The hollow lower arm of a welding robot has a window at the shoulder, through which the reducer's screws are tightened. A cable hose also enters there and must not rub on the screw heads. Design what closes off the screws.

Datum: the shoulder axis, with v along the arm.

- The window is a cast teardrop: radius 72 round (0, −4) and radius 34 round (0, 144), joined by tangents.
- Three M4 threaded supports end in one plane, at (±32, 0) and (0, 144).
- Twelve screws on a 104 mm circle end 3 mm below that plane.
- A grease plug with a 14 mm head sits at (0, 0), and must come out with the cover in place.
- A hand may push on the rim with 100 N.
- Shop dust and spatter; 400 a year.

A flat sheet on the three supports does the job: it needs no bends, and three points can't rock. I make it of 2 mm S235, laser cut, tumbled and powder coated.

The outline follows the teardrop 3 mm inside it, with radii of 69 and 31 mm. The window's edge is cast, so the gap takes up its variation and the cover needs no fitting. It still reaches well past the screw circle.

Three 4.5 mm holes take the M4 screws. An 18 mm hole on the axis lets the 14 mm plug out with 2 mm to spare all round.

The rim stands up to 73 mm beyond the line of the two side supports. A push of 100 N there gives 7.3 N m; over the 111 mm of sheet left beside the holes that is about 100 MPa, well below the steel's 235.

The model, in CadQuery:

```python
"""Shoulder cover."""

import math
import cadquery as cq

CLEAR = {3: 3.4, 4: 4.5, 5: 5.5, 6: 6.6, 8: 9, 10: 11, 16: 17.5}


def polar(radius, angle, centre=(0, 0)):
    a = math.radians(angle)
    return (centre[0] + radius * math.cos(a), centre[1] + radius * math.sin(a))


LOWER_WINDOW = [(0, -4, 72), (0, 144, 34)]
ARM_STANDOFFS = [(64 / 2, 0), (-64 / 2, 0)]
ARM_COVER_T = 2
ARM_COVER_GAP = 3
COVER_BOSS = LOWER_WINDOW[1][:2]

(u, v, r), (p, q, s) = [(x, y, radius - ARM_COVER_GAP) for x, y, radius in LOWER_WINDOW]
normal = math.degrees(math.asin((r - s) / (q - v)))

cover = (
    cq.Workplane("XY")
    .moveTo(*polar(r, normal, (u, v)))
    .lineTo(*polar(s, normal, (p, q)))
    .threePointArc((p, q + s), polar(s, 180 - normal, (p, q)))
    .lineTo(*polar(r, 180 - normal, (u, v)))
    .threePointArc((u, v - r), polar(r, normal, (u, v)))
    .close()
    .extrude(ARM_COVER_T)
    .faces(">Z")
    .workplane(origin=(0, 0, 0))
    .pushPoints([(0, 0)])
    .hole(18)
    .pushPoints(ARM_STANDOFFS + [COVER_BOSS])
    .hole(CLEAR[4])
)

result = cover
```
